Design the thumb lever at the right of our truck's tiller head. The driver rolls it forward or back by 15° with the right thumb, without letting go of the handle.

The datum is the throttle shaft's axis at the lever's inner plane, with x forward, z up and distances outward to the right. The shaft is 8 mm square, ends 26 mm out and has an M4 thread with a 12 mm washer. The head has a 15.6 mm bore round the shaft and a flat boss 0.5 mm inboard of the plane. The handle is a 30 mm tube. Its centre passes at x = −9, z = −27 in the inner plane, and at x = −21, z = −28 when 44 mm out. A spring in the head returns the shaft.

Allow for a 50 N thumb push, gloves and rain. 150 a year.

The lever has to wrap round a slanting handle without touching it. With some draft, a two-part mould that opens along the shaft would release the shape, but 150 a year would hardly pay for one, so I sinter it from PA12 powder, dyed, with no tooling.

A paddle reaches back above the handle and a wing hangs down in front of it, so the thumb finds a surface for either direction. A straight groove, 38 mm wide with round ends, clears the 30 mm tube over the full 30° of travel. The tightest spot, at the inner plane, has 1.3 mm without play. But the loose square lets the lever turn 1.5° further, which takes 0.3 mm, and the hub can shift 0.3 mm in its bore. That leaves about 0.7 mm, more than a sintered surface may stray. A 37 mm groove would leave only 0.2 mm, and the lever might rub on the handle at full travel.

The lever is 44 mm wide. A 15 mm hub, 6 mm long, runs in the head's bore and carries the thumb's side load. The square hole is 8.2 mm for an easy fit. A 50 N push at the paddle's end, 50 mm out, is only 2.5 N m on that square. A 13 mm recess from 26 mm outward takes washer and screw. Its floor is level with the shaft's end, so they keep the lever on without clamping it, and it has 0.5 mm of end play to the boss. Between recess and groove 2.7 mm of nylon remains.

The model, in OpenSCAD:

```openscad
// Right throttle.

$fn = 96;

THROTTLE_W = 26;
WING_REACH = 44;
SQUARE = 8;
WING_HUB = [15, 6];
eps = 0.01;

function polar(centre, radius, angle) =
    [centre.x + radius * cos(angle), centre.y + radius * sin(angle)];

function heading(a, b) = atan2(b.y - a.y, b.x - a.x);

function unit(v) = v / norm(v);

// Points on an arc, both ends included.
function arc(centre, radius, start, turn) =
    let (steps = max(1, ceil(abs(turn) / 360 * $fn)))
    [for (i = [0:steps]) polar(centre, radius, start + turn * i / steps)];

// Points through anticlockwise corners [x, y]; a third number rounds that corner.
function outline(corners) =
    let (n = len(corners), spots = [for (c = corners) [c.x, c.y]])
    [for (k = [0:n - 1])
        let (
            here = spots[k],
            radius = len(corners[k]) > 2 ? corners[k].z : 0,
            back = unit(spots[(k + n - 1) % n] - here),
            on = unit(spots[(k + 1) % n] - here),
            half = acos(back * on) / 2,
            centre = here + unit(back + on) * radius / sin(half),
            start = heading(centre, here + back * radius / tan(half)),
            turn = sign(cross(on, back)) * (180 - 2 * half)
        )
        each (radius == 0 ? [here] : arc(centre, radius, start, turn))];

// The angle at which a band that runs anticlockwise from circle a to circle b touches them.
function touching(a, b) =
    heading(a, b) - 90 + asin((a.z - b.z) / norm([b.x - a.x, b.y - a.y]));

// Points of a band laid anticlockwise round circles [x, y, radius]; a negative radius is a hollow.
function lobes(circles) =
    let (
        n = len(circles),
        ways = [for (k = [0:n - 1]) touching(circles[k], circles[(k + 1) % n])]
    )
    [for (k = [0:n - 1])
        let (
            a = circles[k],
            before = ways[(k + n - 1) % n],
            turn = ((ways[k] - before) % 360 + 360) % 360 - (a.z < 0 ? 360 : 0)
        )
        each arc(a, a.z, before, turn)];

// Extrudes an XZ profile from y = from to y = to.
module along_y(from, to) {
    translate([0, to, 0])
        rotate([90, 0, 0])
            linear_extrude(to - from)
                children();
}

// About the throttle shaft, from its inner face: a wing before the handle and a paddle above it.
module left_throttle() {
    difference() {
        union() {
            difference() {
                intersection() {
                    along_y(0, WING_REACH)
                        polygon(lobes([[2, 2, 15], [-44, 5, 6], [-12, -32, -19], [24, -40, 8]]));
                    rotate([90, 0, 90])
                        linear_extrude(120, center = true)
                            polygon(outline([
                                [0, -50], [14, -50], [THROTTLE_W + 2, -14, 20],
                                [WING_REACH, 6, 5], [WING_REACH - 4, 20], [0, 20]
                            ]));
                }
                // room for the handle
                along_y(-eps, WING_REACH + eps)
                    hull()
                        for (angle = [-143, -94])
                            translate(polar([0, 0], 31, angle))
                                circle(19);
            }
            along_y(-WING_HUB[1], eps)
                circle(WING_HUB[0] / 2);
        }
        cube([SQUARE + 0.2, 2 * WING_REACH, SQUARE + 0.2], center = true);
        along_y(THROTTLE_W, THROTTLE_W + WING_REACH)
            circle(6.5);
    }
}

mirror([0, 1, 0])
    left_throttle();
```
